In the elbow and the wrist of a robot arm, a worm runs between two angular bearings in a block. This part closes the block's free end and takes the worm's thrust.

Datum: worm axis and the block's end face.

- End face: 44 × 32 mm, with M3 threads at (±17, ±11).
- The bearing's outer ring, 28 mm in diameter, stands 1.5 mm out of the face. A 0.5 mm shim ring lies on it and sets the bearings' play.
- The worm's end also stands 1.5 mm out and turns; it must not be touched.
- Thrust: 3.4 kN rated, 4.5 kN peak, outwards.
- Room: the unit sits in a pocket 33 mm wide across the 32 mm side. Its end wall is 7.5 mm from the datum face, and the corners between end wall and sides have a radius of 3.5 mm. Across the 44 mm side the arm's two shells are screwed against the block, so they stand 44 mm apart.
- Grease inside; 200 a year.

Thrust and lack of room settle this part. It may be at most 7.5 mm thick, so I make it 6.5 mm and sink the screw heads flush.

A recess of 28.1 mm, 2 mm deep, takes the proud ring and its shim. The cap then bears on the ring and the block together, and the worm's end keeps 0.5 mm of air. Behind the recess 4.5 mm of metal remains.

At peak, half the thrust, 2.24 kN, acts about 9.4 mm inside the screws and bends the middle section with 21 Nm. The section has a second moment of about 317 mm⁴, and the rims beside the recess reach 4.06 mm from its neutral axis, so they see some 270 MPa. 7075-T6 carries this with a margin near 1.9; 6061 would be at its yield point.

The outer edges have 1.3 mm chamfers. With sharp edges the cap would foul the pocket's 3.5 mm corners, as it has only 0.5 mm at the sides and 1 mm at the end. It is milled from plate.

The cap is 43.6 mm long, which leaves 0.2 mm at each shell. Its recess lets it shift by 0.05 mm on the ring, so at the block's full 44 mm it could stand proud of the block and keep a shell from seating. At this length 1.5 mm chamfers would run 0.06 mm into the screws' countersinks; 1.3 mm stops 0.14 mm short of them and still clears the pocket's corners by 0.27 mm.

CAD program (build123d, mm):

```python
"""Small worm cap."""

from collections import namedtuple
from math import acos, sin, tan
from build123d import *

Unit = namedtuple("Unit", "span journal bore width half corner screw side pilot face_r shaft")
SMALL = Unit(span=21, journal=12, bore=28, width=8, half=16, corner=(17, 11), screw=3, side=(-9, 11), pilot=18, face_r=13, shaft=8)
CARRIER_X = 22
CAP_T = 6.5
PROUD = 1.5
SHIM_T = 0.5
SHELL_GAP = 0.2  # at each of the arm's two shells
CLEAR = {2: 2.4, 2.5: 2.9, 3: 3.4, 4: 4.5, 5: 5.5, 6: 6.6, 8: 9}
SIDES = {"+Z": Rot(0, 0, 0), "-Z": Rot(180, 0, 0), "+X": Rot(0, 90, 0), "-X": Rot(0, -90, 0), "+Y": Rot(-90, 0, 0), "-Y": Rot(90, 0, 0)}


def on(side, at, points=((0, 0),)):
    """Places on the face that looks to that side; a point gives the two other coordinates."""
    k = "XYZ".index(side[1])
    return [Pos(*p[:k], at, *p[k:]) * SIDES[side] for p in points]


def grid(x, y, centre=(0, 0)):
    return [(centre[0] + a, centre[1] + b) for a in sorted({-x, x}) for b in sorted({-y, y})]


def outline(points):
    """A face inside the corners (x, y) or (x, y, radius)."""
    corners = []
    for before, here, after in zip(points[-1:] + points[:-1], points, points[1:] + points[:1]):
        p, r = Vector(*here[:2]), here[2] if len(here) > 2 else 0
        u, v = (Vector(*before[:2]) - p).normalized(), (Vector(*after[:2]) - p).normalized()
        half = acos(max(-1, u.dot(v))) / 2
        corners.append((p + u * (r / tan(half)), p + (u + v).normalized() * (r / sin(half) - r), p + v * (r / tan(half))) if r else (p,))
    edges = []
    for corner, following in zip(corners, corners[1:] + corners[:1]):
        if len(corner) > 1:
            edges.append(Edge.make_three_point_arc(*corner))
        if (following[0] - corner[-1]).length > 1e-6:
            edges.append(Edge.make_line(corner[-1], following[0]))
    face = Face(Wire(edges))
    return face if face.normal_at().Z > 0 else -face


def box(x0, x1, y0, y1, r=0.0):
    return outline([(x0, y0, r), (x1, y0, r), (x1, y1, r), (x0, y1, r)])


def plate(w, h, r=0.0, at=(0, 0)):
    return box(at[0] - w / 2, at[0] + w / 2, at[1] - h / 2, at[1] + h / 2, r)


def pad(face, start, end, along="Z", mode=Mode.ADD):
    """Extrudes a sketch between two coordinates of an axis; the sketch's axes are the two others."""
    plane = {"Z": Plane.XY.offset(start), "Y": Plane.XZ.offset(-start), "X": Plane.YZ.offset(start)}[along]
    way = Vector(*[(axis == along) * (end - start) for axis in "XYZ"])
    extrude(plane * face, amount=way.length, dir=way.normalized(), mode=mode)


def sink(places, profile):
    tool = Solid.revolve(Plane.XZ * outline([(0, 0), *profile]), 360, Axis.Z)
    add([tool.moved(place) for place in places], mode=Mode.SUBTRACT)


def holes(places, d, depth):
    sink(places, [(d / 2, 0), (d / 2, -depth), (0, -depth)])


def seats(places, d, depth, lead=0.5):
    """Flat-bottomed bores with a lead-in."""
    sink(places, [(d / 2 + lead, 0), (d / 2, -lead), (d / 2, -depth), (0, -depth)])


def countersunk(places, m, depth):
    head, r = 1.12 * m, CLEAR[m] / 2
    sink(places, [(head, 0), (r, r - head), (r, -depth), (0, -depth)])


unit = SMALL

with BuildPart() as cap:
    pad(plate(2 * (CARRIER_X - SHELL_GAP), 2 * unit.half, 2), 0, CAP_T)
    seats(on("-Z", 0), unit.bore + 0.1, PROUD + SHIM_T, 0.3)
    if unit is SMALL:
        chamfer(cap.edges().group_by(Axis.Z)[-1], 1.3)  # clears the pocket's corners, and stops short of the countersinks
        countersunk(on("+Z", CAP_T, grid(*unit.corner)), unit.screw, CAP_T)
    else:
        holes(on("+Z", CAP_T, grid(*unit.corner)), CLEAR[unit.screw], CAP_T)

result = cap.part
```
